- The rounded tail end of a pocket corkscrew's grip, on the front. It also backs the liner where the foil blade pivots.
- Coordinates x/y in mm, x toward the head, y toward the back; z = 0 on the liner's outer face.
- It sits on a flat stainless 304 liner, 1.2 mm thick, and must be flush with its outline. Belly: 0.4/16.9, 5/14.1, 13.9/16.3, 26.3/18.5. Back: 0.4/16.9, 1.6/21.3, 9.6/26.1, 21.5/29.3.
- A scale butts against it along an arc through 14.3/29.5, 15.3/23.7 and 20.8/16.7. The scale's section there is an arch from belly to back, 4.5 mm high.
- Blade pin: 3 mm hole at 8.7/20.4, square to the liner. Its head is formed in place, 4.2 mm across over a 90° cone, and must not show.
- Loads: 100 N from the pin; up to 200 N from the hand at the tail.
- Wet hands, wine, daily washing.
- 3,000 a year.

This end is gripped, knocked and washed, and a pin is riveted into it, so it is stainless 304 like the liner. Its domed shape, at 3,000 a year, suits investment casting. The back stays one flat face, which is ground and silver-soldered to the liner.

From the scale the 4.5 mm arch runs on unchanged. Over the last 7 mm to the tip it falls away in a quarter ellipse, so that no corner presses into the palm.

The pin's hole is reamed after soldering, through bolster and liner together. The cone is 0.6 mm deep and ends 4.4 mm above the liner, just under the crest of the dome. The pin's head can then be polished down with the grip and disappear in it. Below the cone 3.8 mm of straight bore is left, so the pin's 100 N gives only 100 / (3 × 3.8) = 9 MPa.

CAD program (FreeCAD, mm):

```python
"""Front tail bolster."""

import math
import FreeCAD as App
import Part
from FreeCAD import Vector

CROWN, CROWN_FALL, DOME = 4.5, 1, 7  # height of the grip, its fall toward the head, length of the tail's dome
BLADE_AT = (8.7, 20.4)
PIVOT = (2.9, 3, 4.2, 90)
TAIL_SEAT = 4.4
TAIL_TIP, TAIL_SLOPE, HEAD_SLOPE = (0.4, 16.9), 21, 7
BACK = [TAIL_TIP, (1.6, 21.3), (9.6, 26.1), (21.5, 29.3), (33.5, 29.5), (47.8, 26.9), (63.6, 22.7), (76, 20.4), (90, 19.6), (108, 20.9)]
BELLY = [TAIL_TIP, (5, 14.1), (13.9, 16.3), (26.3, 18.5), (40.6, 17.6), (57.4, 14.6), (68.3, 11.3), (80, 9.2), (95, 9.4), (108, 11)]
TAIL_JOINT = [(14.3, 29.5), (15.3, 23.7), (20.8, 16.7)]  # three points of the arc between the scale and this bolster


def heading(angle):
    return Vector(math.cos(math.radians(angle)), math.sin(math.radians(angle)), 0)


def fair(points, start, end):
    """A smooth line through the points, with its slopes at both ends."""
    points = [Vector(*p) for p in points]
    spans = [(b - a).Length for a, b in zip(points, points[1:])]
    inner = len(points) - 2

    # cubic spline with unit tangents at its ends: relax the inner tangents until the curvature is continuous
    tangents = [heading(start)] + [Vector()] * inner + [heading(end)]
    for _ in range(60):
        for k in range(1, inner + 1):
            before, after = spans[k - 1], spans[k]
            chords = (points[k] - points[k - 1]) * (3 * after / before) + (points[k + 1] - points[k]) * (3 * before / after)
            tangents[k] = (chords - tangents[k - 1] * after - tangents[k + 1] * before) * (0.5 / (before + after))

    poles = [points[0]]
    for k, span in enumerate(spans):
        poles += [points[k] + tangents[k] * (span / 3), points[k + 1] - tangents[k + 1] * (span / 3), points[k + 1]]
    knots = [sum(spans[:k]) for k in range(len(points))]
    curve = Part.BSplineCurve()
    curve.buildFromPolesMultsKnots(poles, [4] + [3] * inner + [4], knots, False, 3)
    return curve


def grip_lines():
    """Belly and back, each from the tip of the tail to the head."""
    return fair(BELLY, TAIL_SLOPE - 90, HEAD_SLOPE), fair(BACK, TAIL_SLOPE + 90, HEAD_SLOPE)


def arch(low, high, height):
    """Section of the grip."""
    up = Vector(0, 0, height * 4 / 3)
    bow = Part.BezierCurve()
    bow.setPoles([low, low + up, high + up, high])
    return Part.Wire([bow.toShape(), Part.LineSegment(high, low).toShape()])


def crown(sections=48):
    """The one contour that bolsters and scale share."""
    belly, back = grip_lines()
    belly_length, back_length = belly.length(), back.length()
    arches = []
    for k in range(sections):
        share = (k + 0.25) / (sections - 0.75)
        low = belly.value(belly.parameterAtDistance(share * belly_length, 0))
        high = back.value(back.parameterAtDistance(share * back_length, 0))
        centre = (high + low) * 0.5
        dome = min((centre - Vector(*TAIL_TIP)).Length / DOME, 1)
        height = (CROWN - CROWN_FALL * max(2 * share - 1, 0) ** 2) * math.sqrt(dome * (2 - dome))
        arches.append(arch(low, high, height))
    return Part.makeLoft(arches, True, False, False, 8)


def beyond(joint):
    """All that lies on the head's side of a joint."""
    first, middle, last = [Vector(*p) for p in joint]
    arc = Part.Arc(first, middle, last).toShape()
    rest = Part.makePolygon([last, Vector(last.x, -5), Vector(130, -5), Vector(130, 35), Vector(first.x, 35), first])
    face = Part.Face(Part.Wire([arc] + rest.Edges))
    return face.translated(Vector(0, 0, -2 * CROWN)).extrude(Vector(0, 0, 4 * CROWN))


def countersink(at, pin, top):
    """A pin's hole, with the cone that its head fills up to the height top."""
    _, hole, head, angle = pin
    depth = (head - hole) / 2 / math.tan(math.radians(angle / 2))
    shank = Part.makeCylinder(hole / 2, top - depth + 2, Vector(0, 0, -2))
    cone = Part.makeCone(hole / 2, head / 2, depth, Vector(0, 0, top - depth))
    clearance = Part.makeCylinder(head / 2, 2, Vector(0, 0, top))
    # a quarter turn keeps the seam off the ridge of the grip
    return shank.multiFuse([cone, clearance]).rotated(Vector(), Vector(0, 0, 1), 90).translated(Vector(*at))


result = crown().cut(beyond(TAIL_JOINT)).cut(countersink(BLADE_AT, PIVOT, TAIL_SEAT))
Part.show(result)
```
